Each of the printer's two filament spools turns on a hub, and each hub needs a fixed axle that stands out from the wall of the spool bay. That makes 120 axles a year.

All distances are from the wall's inner face. The wall is 1.5 mm sheet with a 9 mm hole; behind it lies a 10 mm steel bar, tapped M8 right through. The hub runs on two 6001 bearings (12 x 28 x 8 mm, inner ring 17.1 mm across), which sit at 16 to 24 mm and at 97 to 105 mm. A loose 73 mm spacer separates their inner rings. Rings and spacer must be clamped tight from the open end, and nothing fixed may rub on the outer rings or on the hub, whose inner end is 16 mm from the wall.

A full spool weighs 3.6 kg, centred 70 mm from the wall. It turns slowly, drawn by the strand. Air in the bay is dry, 40 to 50 °C. The axle must be replaceable with ordinary spanners.

Almost everything on this axle is round and on one line, so it is turned from free-cutting steel. Two flats, 19 mm across, are then milled on its collar for a spanner.

The bearing length is 11.98 mm in diameter. The load stands still on the inner rings, so they may slide on by hand. The axle is zinc plated with that seat masked, as 8 µm a side would use up most of the 0.02 mm clearance.

A 16 mm step, 2 mm long, carries the inner ring and stays inside its 17.1 mm. Only then does the 22 mm collar begin, 2 mm clear of the hub. The free end stops 0.5 mm short of the outer bearing's face, so a screw in its M6 thread clamps the rings and not the axle.

An M8 stud, 12 mm long, screws into the bar. Its 6 mm relief lets the collar seat flat. The spool's 35 N x 70 mm tips the collar over a flat and pulls the relief with 2,450 / 9.5 = 260 N, or 9 MPa.

CAD program (OpenSCAD, mm):

```openscad
// Spool axle, along z. z = 0 is the spool's outer face, toward the open end;
// the wall's inner face is at z = 120, and the stud points up from there.

$fn = 96;

BAY_X = 124;
SPOOL_W = 100;
SPOOL_X = 4;
HUB_L = SPOOL_W + 4;
HUB_SEATS = [15, SPOOL_W - 4];
AXLE_FLATS = 19;
AXLE_END = BAY_X - SPOOL_X;
AXLE_SCREW = 6;
AXLE_THREAD_L = 14;
AXLE_STUD = 8;
AXLE_STUD_L = 12;
AXLE_RELIEF = [6, [AXLE_END, AXLE_END + 2.5]];
PITCH = 1;  // M6
LEAD_IN = 0.5;
eps = 0.01;

// A thread upwards from z = 0 to l, with its core hole three pitches deeper.
module tap_blind(d, l) {
    translate([0, 0, -eps])
        cylinder(d = d, h = l + eps);
    translate([0, 0, l - eps])
        cylinder(d = d - PITCH, h = 3 * PITCH + eps);
}

module spool_axle() {
    r = 11.98 / 2;
    tip = HUB_SEATS[0] + 0.5;
    end = AXLE_END;
    neck = AXLE_RELIEF[0] / 2;
    start = AXLE_RELIEF[1][1];
    stud = AXLE_STUD / 2;
    last = AXLE_END + AXLE_STUD_L;

    // its screw clamps the inner rings and the spacer
    difference() {
        rotate_extrude()
            polygon([
                [0, tip], [r - LEAD_IN, tip], [r, tip + LEAD_IN], [r, HUB_L],
                [8, HUB_L], [8, HUB_L + 2], [11, HUB_L + 2], [11, end],
                [neck, end], [neck, start], [stud, start],
                [stud, last - 1], [stud - 1, last], [0, last]
            ]);

        for (s = [0, 1])
            mirror([s, 0, 0])
                translate([AXLE_FLATS / 2, -12, HUB_L + 2 - eps])
                    cube([12 - AXLE_FLATS / 2, 24, end - HUB_L - 2 + 2 * eps]);

        translate([0, 0, tip])
            tap_blind(AXLE_SCREW, AXLE_THREAD_L);
    }
}

spool_axle();
```
